Please design the panel that closes the middle bay of a welded steel wall; the wall carries one side of a stone saw. There's one on each face, two walls a saw, so 240 a year.

The bay is 1,420 wide between posts and 730 high between two tubes. Take its centre as datum. Two fork-lift sleeves, 200 wide and 100 high outside with 10 mm corners, pass through at 440 left and right, with their undersides 50 below the centre. They are welded to the panels, and the forks lift the whole wall by them: 1,250 kg over the four places where sleeves meet panels. The panel's upper and lower edges are welded to the tubes. It lives in stone slurry and gets painted with the wall.

The panel closes a bay and passes the fork lift's force from the sleeves into the frame. A flat S235 sheet does both and welds to its neighbours. It is laser-cut, so the outline and both windows come from one program with no tooling.

The outline is 1,417 x 727, about the bay's centre. A sheet of the bay's full 1,420 x 730 has no room to go in: a bay welded slightly small, or a sheet cut slightly large, stops it. The smaller outline leaves 1.5 at each edge, and shims of that thickness keep the sheet central while it is tacked. The welds bridge that gap above and below; at the posts, sealant closes it before painting. Each window is 200.5 x 100.5 with 10 mm corners, half a millimetre over the sleeve. It sits 0.25 above the centre, so its lower edge is at -50: the sleeve lies on that edge while it is tacked, and the gap is left above.

Thickness is 8. Lifting puts 1,250 x 9.81 / 4 = 3.1 kN on each window, and over 200 x 8 mm that is 1.9 MPa. Strength would allow less, but 8 mm leaves a sound edge for the welds. There are no folds or ribs.

The model, in CadQuery:

```python
"""Middle panel."""

import cadquery as cq

WALL_H = 1280
PANEL_T = 8
TOP_BAR_T = 25
WALL_TUBE_H = 100
SILL_Z = 325
POST_Y = 800
POST_W = 180
FORK_Y, FORK_Z, FORK_W, FORK_H, FORK_WALL = 440, 790, 200, 100, 5  # sleeves for a fork lift
WELD_GAP = 0.5
BAY_GAP = 1.5  # at each edge, so that the sheet goes into the welded bay
PANEL_Z = SILL_Z + WALL_TUBE_H
PANEL_H = WALL_H - TOP_BAR_T - WALL_TUBE_H - PANEL_Z

fork_y = FORK_Z + WELD_GAP / 2 - PANEL_Z - PANEL_H / 2
fork_holes = (
    cq.Workplane("XY")
    .pushPoints([(-FORK_Y, fork_y), (FORK_Y, fork_y)])
    .rect(FORK_W + WELD_GAP, FORK_H + WELD_GAP)
    .extrude(PANEL_T)
    .edges("|Z")
    .fillet(2 * FORK_WALL)
)

panel = (
    cq.Workplane("XY")
    .rect(2 * POST_Y - POST_W - 2 * BAY_GAP, PANEL_H - 2 * BAY_GAP)
    .extrude(PANEL_T)
    .cut(fork_holes)
)

result = panel
```
